Design the stand that holds a small stepper motor, with its lead screw upward, over the carrier plate of a lift. Make 200 a year.

Measured from the lift axis and the top of the carrier plate:

1. The motor is a NEMA 17, 42 mm square and 20 mm long, hung with its mounting face at a height of 41 mm. It has four M3 threads on a 31 mm square.
2. A guide sleeve stands above it on a flange 54 mm across, clamped by the same four screws. Its spigot, 26 mm across, reaches down almost 2 mm to the motor, and centres itself on the motor's pilot.
3. The carrier plate has M4 threads at (±42, ±18).
4. The unit passes an opening that leaves x ±53; switches and their screws begin at y 31.
5. A jammed lift loads it with 100 N along the axis.
6. Occasional drips of water.

A hat-shaped strip of 2 mm steel DC01 holds the motor in the open, where its leads and screws can be reached. It is laser cut, bent four times and zinc plated against drips.

The top is 56 mm deep, with 56 mm of flat between the bends, just enough for the 54 mm flange. The feet reach x ±49 and pass the opening.

Taking the top as a beam on its two legs, 100 N at mid-span gives 1550 N mm. Beside the central hole 29.5 mm of width remains, so the stress is at most 79 MPa, without counting the flange.

The central hole is 26.5 mm, loose on the 26 mm spigot, because sleeve and motor centre each other. The 5 mm foot holes let the assembled unit be shifted slightly.

The model, in CadQuery:

```python
"""Motor bracket."""

import cadquery as cq

FOOT_H = 22
PLATE = 2
GAP = 0.5
CLEAR = {2: 2.4, 3: 3.4, 4: 4.5, 8: 9, 10: 10.5}
MOTOR_PITCH = 31
Z_LIFT = FOOT_H
Z_MOTOR = 63
SPIGOT_D = 26
BRACKET_SCREWS = [(x, y) for x in (-42, 42) for y in (-18, 18)]

top = Z_MOTOR - Z_LIFT + PLATE
inner, outer = 31 - PLATE / 2, 31 + PLATE / 2

bracket = (
    cq.Workplane("XZ")
    .polyline([
        (-49, 0), (-inner, 0), (-inner, top - PLATE),
        (inner, top - PLATE), (inner, 0), (49, 0),
        (49, PLATE), (outer, PLATE), (outer, top),
        (-outer, top), (-outer, PLATE), (-49, PLATE),
    ])
    .close()
    .extrude(28, both=True)
)

# inside of the bends
bracket = (
    bracket.edges("|Y")
    .filter(lambda e: abs(e.Center().x) < 40 and 1 < e.Center().z < top - 1)
    .fillet(PLATE)
)
# outside of the bends
bracket = (
    bracket.edges("|Y")
    .filter(lambda e: abs(e.Center().x) < 40 and not 1 < e.Center().z < top - 1)
    .fillet(2 * PLATE)
)

bracket = (
    bracket.faces(">Z").workplane(origin=(0, 0, 0))
    .hole(SPIGOT_D + GAP)
    .rarray(MOTOR_PITCH, MOTOR_PITCH, 2, 2)
    .hole(CLEAR[3])
    .pushPoints(BRACKET_SCREWS)
    .hole(5)
)

result = bracket
```
